This nut clamps a pneumatic piston onto its rod; 20,000 a year. Its seat is the piston's hub, 22 mm in diameter with a 16 mm bore. From that seat the rod's M14 × 1.5 thread runs from 2 to 19 mm. Cushion pressure pulls on the joint with up to 12.4 kN, again and again, and the joint must not open.

A plastic sleeve of 25.2 mm bore surrounds the nut and reaches 41.8 mm above the seat. It is already in place when the nut goes on, it relies on the nut to keep it from tilting, and its 22.2 mm flange opening at the bottom has to be caught under the nut's edge.

The sleeve rules out a hexagon on the outside, so this is a round nut driven from its open end. At 24.9 mm it slides into the 25.2 mm sleeve, keeps it from tilting and overlaps the 22.2 mm flange opening.

It is 30 mm long. The lower 20 mm is threaded and covers all of the rod's thread; above that a 17 mm key socket, 8 mm deep, stays clear of the rod's end at 19 mm. About 2.6 mm of wall remains at the socket's corners.

Tightened to 60 N m, it clamps with roughly 60 / (0.195 × 0.014) = 22 kN, above the 12.4 kN load even after some settling. Thread locker secures it.

All of this is round work apart from the socket, so I turn it from free-cutting 11SMnPb30 bar, broach the hexagon and zinc plate it.

The part in build123d (millimetres):

```python
"""Piston nut. Round and about as thick as the 25 mm rod on the piston's other side, so that the same cushion sleeve fits both sides."""

from build123d import *

BREAK = 0.3
KEY_PLAY = 0.05  # across the flats of key sockets
STUB_THREAD_D = 14
PISTON_NUT_D, PISTON_NUT_L, PISTON_NUT_THREAD_L = 24.9, 30, 20
PISTON_KEY, PISTON_KEY_DEPTH = 17, 8  # ISO 2936 hexagon key

with BuildPart() as nut:
    Cylinder(PISTON_NUT_D / 2, PISTON_NUT_L, align=(Align.CENTER, Align.CENTER, Align.MIN))
    chamfer(nut.edges().filter_by(GeomType.CIRCLE), BREAK)
    with Locations(Plane.XY.reverse()):
        CounterSinkHole(STUB_THREAD_D / 2, STUB_THREAD_D / 2 + BREAK, PISTON_NUT_L, 90)
    with Locations((0, 0, PISTON_NUT_L)):
        Hole(PISTON_KEY / 2, PISTON_NUT_L - PISTON_NUT_THREAD_L)
    with BuildSketch(Plane.XY.offset(PISTON_NUT_L)):
        RegularPolygon((PISTON_KEY + KEY_PLAY) / 2, 6, major_radius=False)
    extrude(amount=-PISTON_KEY_DEPTH, mode=Mode.SUBTRACT)

result = nut.part
```
